Task: keep dust and splashes out of the turning gap of a robot's wrist joint.

Your part stays on the flange. From the flange's rim face (z = 0, Ø76) rises a step of Ø73.4, 0.5 mm high. On the step stands a firm backing ring, also Ø73.4, from z 0.5 to 2.9, which your part must keep in place.

Opposite, at z 4.8, is the housing's end face: bare machined aluminium from Ø71 to Ø77. It turns up to 360° each way at 180°/s. Tolerances of flange, gear and housing move it by 0.2 mm either way.

The drag must stay below 0.5 Nm, since the joint gives only 11 Nm. Grease is allowed. The part is fitted over the Ø77 housing by hand and may stand out to Ø80. Yearly need: 12,000.

A seal that follows a moving face and stretches over a housing has to be rubber; NBR stands the grease. It is moulded in one piece.

The inside is Ø72.2, so on the Ø73.4 step it is stretched by 1.7% and seals there by its own grip. Fitting it over Ø77 takes 6.6%. A groove 0.3 mm deep, from z 0.5 to 2.9, holds the backing ring.

A plain ring pressed against the housing would change force sharply with the gap. Instead a lip 0.85 mm thick and 2.3 mm long leans 40° inward and bends. It is moulded to z 5.6, so it bends 0.8 mm. With 0.2 mm from the neighbours and 0.2 mm of its own, 0.4 to 1.2 mm remains, and it always touches.

I estimate 15 N of lip force at a bend of 0.8 mm, so about 15 × 1.2 / 0.8 = 22.5 N at the full 1.2 mm. Even at a friction of 0.5 that drags with 22.5 × 0.5 × 0.038 = 0.43 Nm, still below 0.5 Nm.

CAD program (CadQuery, mm):

```python
"""Small flat ring."""

import math
import cadquery as cq

RING_STEP = 1.8
FLAT_RING = 2.4
RING_STRETCH = 0.6
RING_GROOVE = 0.3
RING_BEAD = 0.6
LIP, LIP_LENGTH, LIP_LEAN, LIP_ROOM, LIP_SQUEEZE = 0.85, 2.3, 40, 1.3, 0.8  # at 60 Shore A the lip, bent by 0.8, presses with about 15 N


class Module:
    """One size of joint. Its origin is where its own axis (z, toward the cap) crosses the axis of its side port (x)."""

    def __init__(self, radius, gap, washer):
        self.radius = radius
        self.gap = gap
        self.washer = washer


SMALL = Module(radius=38.5, gap=4.8, washer=0.5)


def polar(r, angle, z=0):
    return (r * math.cos(math.radians(angle)), r * math.sin(math.radians(angle)), z)


def section(*points):
    """Half of a round piece, from (radius, z) corners."""
    return cq.Workplane("XZ").polyline(points).close()


def flat_ring_outline(j):
    """Corners of the inside and of the outside, each from the foot to the lip's tip."""
    inner, root, tip = j.radius - RING_STEP - RING_STRETCH, j.gap - LIP_ROOM, j.gap + LIP_SQUEEZE
    outer, (along, across, _) = inner + FLAT_RING, polar(1, LIP_LEAN)
    edge, bead = outer - LIP_LENGTH * across, root - RING_BEAD
    groove = [(inner, j.washer), (inner + RING_GROOVE, j.washer), (inner + RING_GROOVE, bead), (inner, bead)]
    return ([(inner, 0), *groove, (inner, root), (outer - LIP, root), (edge - LIP * along, tip - LIP * across)],
            [(outer, 0), (outer, tip - LIP_LENGTH * along), (edge, tip)])


j = SMALL

inside, outside = flat_ring_outline(j)
result = (
    section(*outside, *inside[::-1])
    .revolve(360, (0, 0, 0), (0, 1, 0))
    .edges("%CIRCLE")
    .filter(lambda e: abs(e.radius() - inside[-2][0]) < 0.001)
    .fillet(0.15)
)
```
